A radio whip on an uncrewed boat has to stand well above the deck for range. This part carries it. Datum: the frame's top, on the part's own axis, which leans 22° aft.

- Below, a clamping socket with a 30.4 mm bore takes it to a depth of 120. An M6 bolt in a 9 mm sleeve crosses from side to side, 70 down.
- On top sits a cap with a spigot 26.5 across and 35 long, held by one 2.9 mm screw from ahead, 18 below the end.
- The cap must be at least 1.15 m above the frame, measured upright.
- A 5 mm aerial cable, with a plug 8 mm across flats, runs down inside and out at the bottom, past the sleeve.
- Wind: 15 N sideways at the top.
- Sun and salt spray.
- 6 a year.

Socket, cap and cable together ask for a round tube of 30 mm outside with a bore a little over 26.5. Stock 30 × 1.5 mm tube has a 27 mm bore and fits both ends without machining.

I cut it to 1,520 mm: 120 in the socket and 1,400 above. At 22° the top stands 1,400 × cos 22° = 1,298 mm over the frame.

The wind's moment at the frame is 15 × 1.4 = 21 N m. That gives 21,000 / 912 = 23 MPa in 6061-T6, which yields at about 240, and the top moves some 14 mm. The tube weighs about 0.55 kg.

A 9.2 mm cross hole takes the sleeve. It lies inside the socket, away from the highest bending. Beside the sleeve about 9 mm of bore stays open, enough for cable and plug. The cap's screw has a 3.2 mm hole in the front wall only. Paint protects the outside.

The part in build123d (millimetres):

```python
"""Mast."""

from build123d import *

SOCKET_PLAY = 0.4
SLEEVE_DRILLED = 0.2
MAST_D = 30
MAST_WALL = 1.5
MAST_ABOVE, MAST_BELOW, MAST_BOLT = 1400, 120, 70  # along the mast, from the frame's top
MAST_BOLT_GRIP = 46
MAST_SLEEVE = (9, 1, MAST_BOLT_GRIP - SOCKET_PLAY)  # outside diameter, wall, length
CAP_SCREW = 18
CAP_SCREW_HOLE = 3.2
UP = (Align.CENTER, Align.CENTER, Align.MIN)

with BuildPart() as mast:
    with BuildSketch(Plane.XY.offset(-MAST_BELOW)):
        Circle(MAST_D / 2)
        Circle(MAST_D / 2 - MAST_WALL, mode=Mode.SUBTRACT)
    extrude(amount=MAST_BELOW + MAST_ABOVE)
    with Locations((0, 0, -MAST_BOLT)):
        Cylinder((MAST_SLEEVE[0] + SLEEVE_DRILLED) / 2, 2 * MAST_D, rotation=(0, 90, 0), mode=Mode.SUBTRACT)
    with Locations((0, 0, MAST_ABOVE - CAP_SCREW)):
        Cylinder(CAP_SCREW_HOLE / 2, MAST_D, rotation=(90, 0, 0), align=UP, mode=Mode.SUBTRACT)

result = mast.part
```
